- Snap element of a trip switch: a rocking piece, pulled by a spring, that jumps from one side to the other and throws a driver by 3.1 mm.
- All heights are from its pivot line, all other distances from its middle.
- It rocks in V-grooves in two upright steel cheeks, each 0.6 mm thick, with outer faces 5.8 mm apart. It swings from 15° on one side to 7° on the other.
- The spring, 3.2 mm across with 0.5 mm wire, is anchored 9.2 mm below the pivot. It hooks on 8 mm above and pulls with 10 N. Its coils cross the plane of the part.
- The driver's slot is 0.5 mm wide at its waist. It lies 2.4 to 4.2 mm to the rear and 7.1 to 8.3 mm up.
- At the 15° end, a dial turns above 7.5 mm, from 3.4 mm to the front outward.
- Quantity: 200,000 a year.

For a crisp snap the pivot must rub little and the piece must be light. A flat blank of 0.3 mm phosphor bronze does both: its own edges are the pivots, and bronze wears well on the steel grooves. It needs only piercing and blanking.

- **Pivots:** two edges stand in the grooves. They bear 10/(2 × 0.6 × 0.3) = 28 MPa.
- **Horns:** outside the cheeks the plate reaches 1 mm below the pivot line, with 0.2 mm of play each side, so it cannot wander sideways.
- **Window:** 3.8 mm wide and open at the bottom, so the 3.2 mm coils pass through freely.
- **Crossbar:** 2.6 mm deep, with a 1 mm eye in its middle for the hook. Half the pull on each pivot gives 5 × 2.6 = 13 N mm, or about 41 MPa at the eye.
- **Shoulders:** the rear one rises to 9.2 mm and so stays in the driver's slot through the whole swing. The front one stops at 7.2 mm and slopes up from there, to clear the dial.

CAD program (OpenSCAD, mm):

```openscad
// Toggle plate. About its pivot edges; horns outside the support keep it in line

$fn = 96;

PLAY = 0.2;
TOGGLE_T = 0.3;
TOGGLE_W = 7.8;
TOGGLE_WINDOW = 6.9;
TOGGLE_EYE = 8.2;
HOOK_EYE_D = 1;
SUPPORT_W = 5.8;

out = TOGGLE_W / 2;
horn = SUPPORT_W / 2 + PLAY;
window = 1.9;

// One half of the outline, from the window round the horn to the top
function half(shoulder) = [
    [window, TOGGLE_WINDOW], [window, 0], [horn, 0], [horn, -1], [out, -1],
    [out, TOGGLE_WINDOW + shoulder], [1, TOGGLE_WINDOW + 2.6]
];

// the rear shoulder works the driver, the front one clears the dial
rear = half(2.3);
front = half(0.3);

// Rounds all corners of an outline, inner ones first
module rounded(radius) {
    offset(r = radius) offset(delta = -radius)
        offset(r = -radius) offset(delta = radius)
            children();
}

module plate() {
    rotate([90, 0, 90])
        linear_extrude(TOGGLE_T, center = true)
            difference() {
                rounded(TOGGLE_T / 2)
                    polygon(concat(rear, [for (i = [len(front) - 1 : -1 : 0]) [-front[i][0], front[i][1]]]));
                translate([0, TOGGLE_EYE])  // eye for the spring's hook
                    circle(d = HOOK_EYE_D);
            }
}

plate();
```
